- Part: the outer arm that lets an actuator rod turn the crank of a turbocharger's vane linkage.
- Datum: the crank's axis. The crank's end is 5.92 mm round with two flats 4.5 mm apart; at mid travel the flats lie square to the rod.
- The rod's line passes 20.6 mm from the axis. It moves 12 mm, evenly about mid travel, and must turn the crank through 33°.
- The rod acts on a 5 mm pin that this part carries, 9 mm above the middle of the part's thickness.
- Worst pull: 190 N. At the closed end a fixed M4 stop screw meets the part's flank about 10 mm from the axis.
- Surroundings: hot, with road splash.
- 100,000 a year.

Half the travel over the sine of half the swing gives the arm: 6 / sin 16.6° = 21 mm between centres.

A flat 3 mm blank of 304 stainless does the job, pierced and blanked in one stroke. Both ends have a 6.75 mm radius, so the flanks are straight and parallel and the stop screw meets a plain edge. At full pull that edge takes about 400 N (190 x 21 / 10).

The crank's hole repeats its two flats with 0.06 mm of play, so the flats set the angle before the joint is welded. They run along the arm, which leaves the most metal beside the hole. There the bending stress is 45 MPa (3,990 N·mm over 88 mm³). The rod pulls 9 mm above the sheet's middle, so it also twists the arm: 1,710 N·mm gives about 49 MPa of shear in the full 13.5 x 3 mm section. Together that is about 96 MPa (√(45² + 3 x 49²)), within 304, which yields at about 205 MPa cold and 125 MPa at 200 °C.

The pin's hole is 5.06 mm. The narrowest web, at the end of the crank's hole, is 3.75 mm. That is more than the sheet's thickness, so the punch doesn't tear it.

The model, in FreeCAD:

```python
"""Lever. The z axis is the crank's axis; the blank lies 41 mm up it, as placed in the turbocharger."""

import math

import FreeCAD as App
import Part
from FreeCAD import Vector

LEVER_ARM = 21
CRANK_D = 6  # the hole; the crank's end is 0.08 mm smaller
CRANK_FLATS = 4.5
LEVER_Z = 41
LEVER_T = 3
LEVER_R = 6.75
PIN_D = 5


def round_ended(x1, x2, half_width, bulge):
    """A plate with flats from x1 to x2 and arcs that reach bulge beyond them."""
    a = Vector(x1, -half_width, LEVER_Z)
    b = Vector(x2, -half_width, LEVER_Z)
    c = Vector(x2, half_width, LEVER_Z)
    d = Vector(x1, half_width, LEVER_Z)
    wire = Part.Wire([
        Part.LineSegment(a, b).toShape(),
        Part.Arc(b, Vector(x2 + bulge, 0, LEVER_Z), c).toShape(),
        Part.LineSegment(c, d).toShape(),
        Part.Arc(d, Vector(x1 - bulge, 0, LEVER_Z), a).toShape(),
    ])
    return Part.Face(wire).extrude(Vector(0, 0, LEVER_T))


half_flats = (CRANK_FLATS + 0.06) / 2
flat_end = math.sqrt((CRANK_D / 2) ** 2 - half_flats**2)
crank = round_ended(-flat_end, flat_end, half_flats, CRANK_D / 2 - flat_end)

pin = Part.makeCylinder(PIN_D / 2 + 0.03, LEVER_T, Vector(LEVER_ARM, 0, LEVER_Z))

result = round_ended(0, LEVER_ARM, LEVER_R, LEVER_R).cut(pin).cut(crank)

Part.show(result)
```
